In a prosthetic hand this small flexible piece joins two finger segments, or the little finger to the palm, and opens the joint again when the tendon lets go.
- Travel: 90°, many times a day.
- It must press the straight joint open with about 3 N mm.
- Slots: one on each side, starting 4.5 mm along the finger from the joint's axis, with the middle of the mouth 1.4 mm from the axis toward the back of the finger; 4.2 mm deep, 7.9 mm wide and 1.7 mm high. From 1.4 mm inside the mouth they widen to 9.1 mm. With the finger straight, the two slots are inclined to each other by 24°.
- It goes in by hand, without glue or screws, and must not slip out.
- Thrust, side loads and twist are taken by the segments.
- Dry, indoors, against nylon.
- Fifty a year.

A flat strip of polyurethane rubber, 95 Shore A, can be hinge and spring at once. The inclined slots arch it, so it already pushes when the finger is straight. With a modulus near 30 MPa, 7.5 mm of width and 1.5 mm of thickness over a free length of 9 mm give 30 x 2.1 x 0.42 / 9 = 2.9 N mm.

At full curl the strip bends through 114°, or 2 rad. Its skin is then strained 1.5 x 2 / (2 x 9) = 17 %. A thicker strip would raise that in proportion.

Each end is an arrowhead with a 0.7 mm barb on both sides. It squeezes through the slot's mouth and snaps behind the shoulders, with 0.5 mm left to slide as the strip bends. The whole length is 17.2 mm. The outline is flat, so a laser cuts it from sheet without a tool.

The part in FreeCAD (millimetres):

```python
"""Thin hinge."""

import FreeCAD as App
import Part
from FreeCAD import Vector

PLAY = 0.2
WEB_WIDE, WEB_THICK, WEB_TAB = (8, 7.5, 6.5), (2, 1.5, 1.5), (5, 4.2, 3.8)
WEB_SPAN = (7, 4.5, 3)
WEB_BARB, WEB_NECK, WEB_SLIDE = 0.7, 1.4, 0.5  # on each side; length of the slot's narrow mouth; play behind the shoulders


def web_outline(joint):
    """Its corners, counter-clockwise."""
    half, shoulder, end = WEB_WIDE[joint] / 2, WEB_SPAN[joint] + WEB_NECK + WEB_SLIDE, WEB_SPAN[joint] + WEB_TAB[joint] - PLAY / 2
    flank = [(shoulder, half), (shoulder, half + WEB_BARB), (shoulder + WEB_BARB, half + WEB_BARB), (end, half - PLAY)]
    head = [(x, -y) for x, y in flank] + flank[::-1]
    return head + [(-x, -y) for x, y in head]


joint = 1

corners = [Vector(x, y, 0) for x, y in web_outline(joint)]
strip = Part.Face(Part.makePolygon(corners + corners[:1])).extrude(Vector(0, 0, WEB_THICK[joint]))

result = strip
Part.show(result)
```
